Please design the cover for the back of a fingertip in a pneumatic training glove. The bellows over its joint has a tip clip that pushes with 16 N and pulls with 11 N, 10.5 mm above the cover.

The datum is the front hoop of the clip behind the joint, on the bellows' centre line. The cover's outer face lies 10.5 mm under that line. With the finger closed it turns 60 degrees at 22.5 mm radius from the datum, then runs 12 mm straight to the tip hoop, and must stay flat 2 mm beyond.

A pocket for the fingertip closes its front part below, along a flat edge. The edge starts 16 mm behind the datum, 18.5 mm under the line, and ends 2 mm past the tip hoop, 19.5 mm under it. A 13 mm wide strip enters from behind, and the clips' tabs, 18 and 16 mm wide, are sewn on top. A stiffening plate, 17 x 11 mm, goes inside under the tip clip. The finger is about 17 mm wide. Yearly need: 120,000.

The cover has to curve along the finger, round both edges and over the nose. A flat blank would need darts there, right under the clip. I therefore stretch 1.5 mm faced neoprene over a heated pad and trim it.

Outside it is 22 mm wide, so 19 mm is left inside for a 17 mm finger. The long edges are rounded at 7 mm and the nose at 9 mm. The back follows the closed finger: straight, 60 degrees of curve, then flat to 2 mm past the tip hoop, so the clip's rails lie on an even surface.

Both sides are trimmed to one plane, which gives a flat edge 40 mm long, and the pocket's seam takes its front 25 mm; with the nose the piece is 49 mm long. The rear is cut square to that edge and left open for the strip. The cloth alone would tip under the clip's couple of 16 x 10.5 = 168 N·mm, and the plate inside takes care of that.

CAD program (build123d, mm):

```python
"""Finger sleeve.

The origin is the rear end of the flat edge, midway across the sleeve. x runs along that edge to the nose, z out of the finger's back.
The brief's datum, the hoop behind the joint, lies at (4.7, 0, 24.0).
"""

import math
from build123d import *

CLOTH = 1.5
STAND_OFF = 10.5  # bellows' centre line over the cloth
FINGER_AXIS = 20.5
TIP_WAY = (0, 33, 60, 12)
TIP_FLAT = 2
FINGER_SECTION = (22, 7, 9)
ONWARD = (Align.MIN, Align.CENTER, Align.MIN)


def sin(a):
    return math.sin(math.radians(a))


def cos(a):
    return math.cos(math.radians(a))


def at(place, x=0, y=0, z=0):
    return (place * Pos(x, y, z)).position


def length(way):
    return way[0] + way[1] * math.radians(way[2]) + way[3]


def along(way, s):
    """The place s mm along a way: x onward, y toward the finger, z along the joint's axis."""
    straight, radius, angle, _ = way
    a = min(max(math.degrees((s - straight) / radius), 0), angle)
    return Pos(straight + radius * sin(a), radius - radius * cos(a)) * Rot(Z=a) * Pos(s - straight - radius * math.radians(a), 0)


def end(way):
    return along(way, length(way))


class Sleeve:
    """Cloth on the back of an end joint. rear and front, each (along the way, under its centre line), lie on the flat seam that edges it."""

    def __init__(self, way, section, rear, front):
        self.way, self.section, self.front = way, section, length(way) + front[0]
        a, b = at(along(way, rear[0]), 0, rear[1]), at(end(way), *front)
        self.plane = Plane(a, x_dir=b - a, z_dir=(b - a).cross(Vector(0, 0, 1)))
        self.place, self.long = self.plane.location, (b - a).length

    def pad(self, inset):
        wide, edge, nose = self.section
        way, deep, r = self.way, STAND_OFF + inset, nose - inset

        def flat(s, under):
            p = self.plane.to_local_coords(at(along(way, s), 0, under))
            return Vector(p.X, p.Z)

        first, last, bent = -45, self.front, length(way) - way[3]
        a, b = flat(first, deep + r), flat(last, deep + r)
        on = (b - a).normalized() * r
        down = Vector(on.Y, -on.X)
        with BuildPart() as part:
            with BuildSketch(Plane.XZ):
                with BuildLine():
                    Line(flat(first, deep), flat(way[0], deep))
                    ThreePointArc(flat(way[0], deep), flat((way[0] + bent) / 2, deep), flat(bent, deep))
                    Line(flat(bent, deep), flat(last, deep))
                    ThreePointArc(flat(last, deep), b + on, b + down)
                    Line(b + down, a + down)
                    ThreePointArc(a + down, a - on, flat(first, deep))
                make_face()
            extrude(amount=wide / 2 - inset, both=True)
            fillet(part.faces().filter_by(Plane.XZ).edges(), edge - inset)
        return part.part

    def pocket_pad(self, inset):
        wide, edge, nose = self.section
        with BuildPart() as part:
            with BuildSketch(Plane.XZ):
                SlotCenterPoint((self.long / 2 - 5, 0), (self.long, 0), 2 * (nose - inset))
            extrude(amount=wide / 2 - inset, both=True)
            fillet(part.faces().filter_by(Plane.XZ).edges(), edge - inset)
        return part.part


TIP_SLEEVE = Sleeve(TIP_WAY, FINGER_SECTION, (-16, FINGER_AXIS - 2), (TIP_FLAT, STAND_OFF + FINGER_SECTION[2]))
pad = TIP_SLEEVE.pad
start = 0
stop = 2 * TIP_SLEEVE.long
thick = CLOTH

with BuildPart() as part:
    add(pad(0))
    add(pad(thick), mode=Mode.SUBTRACT)
    with Locations((start, 0)):
        Box(stop - start, 300, 100, align=ONWARD, mode=Mode.INTERSECT)

result = part.part
```
